Two infrared emitters sit beside one receiver on a toy robot's sensor board. Light must reach the receiver only by way of a hand in front of the chest, so something must part them. Datum: the board's front face, at the receiver's axis.

- Emitters at x = ±10, each needing 5 mm across for 2 mm of height. The receiver, at x = 0, needs 8 × 6 × 4 mm.
- Windows: flanges 8 mm across over the emitters and 8.3 mm over the receiver, lying from 5.0 to 6.0 mm against the chest. This part must keep them there.
- The receiver's window is hollow, 5.1 mm across, up to 6.9 mm.
- The chest's recess is 28.4 × 8.2 mm at 6.0 mm, with a round widening 8.5 mm across for the receiver's flange, and widens by 8° per side toward the board.
- The board's two screw bosses, 4.2 mm across, stand at x = ±17.5.
- 200,000 a year.

ABS coloured with carbon black stops infrared light, which many black dyes let through, and one moulding can do both jobs: part the beams and hold the windows.

A block 5.0 mm high fills the space between board and flanges, so screwing down the board shuts all three windows in. It does not squeeze them: the board stops on the chest's bosses just as the block meets the flanges, and moulding tolerances may leave a window slightly loose. Its sides taper by 7° to follow the recess.

Stray light would still creep between the flanges, where 1.85 mm is free. Walls 1.3 mm thick rise through those gaps to the chest itself. Light could also enter the receiver's window from the side. A hood, 4.9 mm outside and 3.1 mm inside, stands in that window and ends 0.1 mm behind its front wall.

Each emitter has a tunnel that narrows from 6 to 4.1 mm. The receiver has a pocket of 9.2 × 7.2 mm. All of these open toward the board, so one core forms them. A 1.2 mm plate with 4.4 mm holes slips over the bosses and places the baffle without screws of its own.

The part in build123d (millimetres):

```python
"""Baffle. It keeps the emitters' light from the receiver: walls between the windows' flanges reach the chest, and a hood stands in the receiver's window.
Its ears slip over the sensor board's bosses. Z runs toward the chest, and the board's front face lies at z = 21.3."""

import math
from build123d import *

def tan(degrees):
    return math.tan(math.radians(degrees))


SMALL_BOSS_D = 4.2
WINDOW_H, WINDOWS, WINDOW_SEAT_Z, WINDOW_FACE_Z = 180.6, [(-10, 6.6), (0, 7.4), (10, 6.6)], 27.3, 29.4
BAFFLE_W, BAFFLE_WALL, BAFFLE_TAPER, HOOD_D, HOOD_BORE = 9.6, (4.55, 5.85), 7, 4.9, 3.1
SENSOR_Z, THIN_BOARD_T, SENSOR_SCREWS = 20.3, 1, [(x, WINDOW_H) for x in (-17.5, 17.5)]


def post(at, d, z0, z1, draft=0.6):
    """A round post or hole along Z, `d` across at z0; the draft narrows it toward z1."""
    plane, length = Plane((*at, z0), x_dir=(1, 0, 0), z_dir=(0, 0, z1 - z0)), abs(z1 - z0)
    return Solid.make_cone(d / 2, d / 2 - length * tan(draft), length, plane) if draft else Solid.make_cylinder(d / 2, length, plane)


def outline(corners, z=0.0, inset=0.0):
    """A closed line through corners (x, y) or (x, y, radius), moved inward by `inset`."""
    points = [Vector(c[0], c[1], z) for c in corners]
    turn = math.copysign(1, sum(p.cross(q).Z for p, q in zip(points, points[1:] + points[:1])))
    stops = []
    for k, corner in enumerate(corners):
        before, after = (points[k] - points[k - 1]).normalized(), (points[(k + 1) % len(points)] - points[k]).normalized()
        point = points[k] + Vector(0, 0, turn).cross(before + after) * (inset / (1 + before.dot(after)))
        if len(corner) == 2:
            stops.append([point])
            continue
        half_turn = math.acos(before.dot(after)) / 2
        radius = max(corner[2] - inset * turn * math.copysign(1, before.cross(after).Z), 0.1)
        back = radius * math.tan(half_turn)
        stops.append([point - before * back, point + (after - before).normalized() * (radius / math.cos(half_turn) - radius), point + after * back])
    edges = []
    for here, following in zip(stops, stops[1:] + stops[:1]):
        edges += [Edge.make_three_point_arc(*here)] if len(here) == 3 else []
        edges.append(Edge.make_line(here[-1], following[0]))
    return Wire(edges)


def prism(corners, z0, z1, draft=0.6, inset=0.0):
    """A rib, pad or pocket along Z with that outline at z0; the draft narrows it toward z1."""
    if not draft:
        return Solid.extrude(Face(outline(corners, z0, inset)), (0, 0, z1 - z0))
    return Solid.make_loft([outline(corners, z0, inset), outline(corners, z1, inset + abs(z1 - z0) * tan(draft))], ruled=True)


def oblong(x0, x1, y0, y1, *radius):
    return [(x0, y0, *radius), (x1, y0, *radius), (x1, y1, *radius), (x0, y1, *radius)]


HOOD_Z = WINDOW_FACE_Z - 1.3

board, top = SENSOR_Z + THIN_BOARD_T, WINDOW_SEAT_Z - 1
with BuildPart() as baffle:
    with BuildSketch(Plane.XY.offset(board)):
        RectangleRounded(2 * SENSOR_SCREWS[1][0] + 7.2, BAFFLE_W, 4)
    extrude(amount=1.2)
    add([prism(oblong(-14.4, 14.4, -4.7, 4.7, 4), board, top, BAFFLE_TAPER), post((0, 0), HOOD_D, top, HOOD_Z, 0),
         *(prism(oblong(way * BAFFLE_WALL[0], way * BAFFLE_WALL[1], -3.9, 3.9), top, WINDOW_SEAT_Z, 0) for way in (-1, 1))])
    add([*(post((x, 0), 6, board, top, 11) for x, _ in WINDOWS[::2]), prism(oblong(-4.6, 4.6, -3.6, 3.6, 1), board, top - 0.9, BAFFLE_TAPER - 2), post((0, 0), HOOD_BORE, board, HOOD_Z, 0),
         *(post((x, 0), SMALL_BOSS_D + 0.2, board, board + 1.2, 0) for x, _ in SENSOR_SCREWS)], mode=Mode.SUBTRACT)

result = baffle.part
```
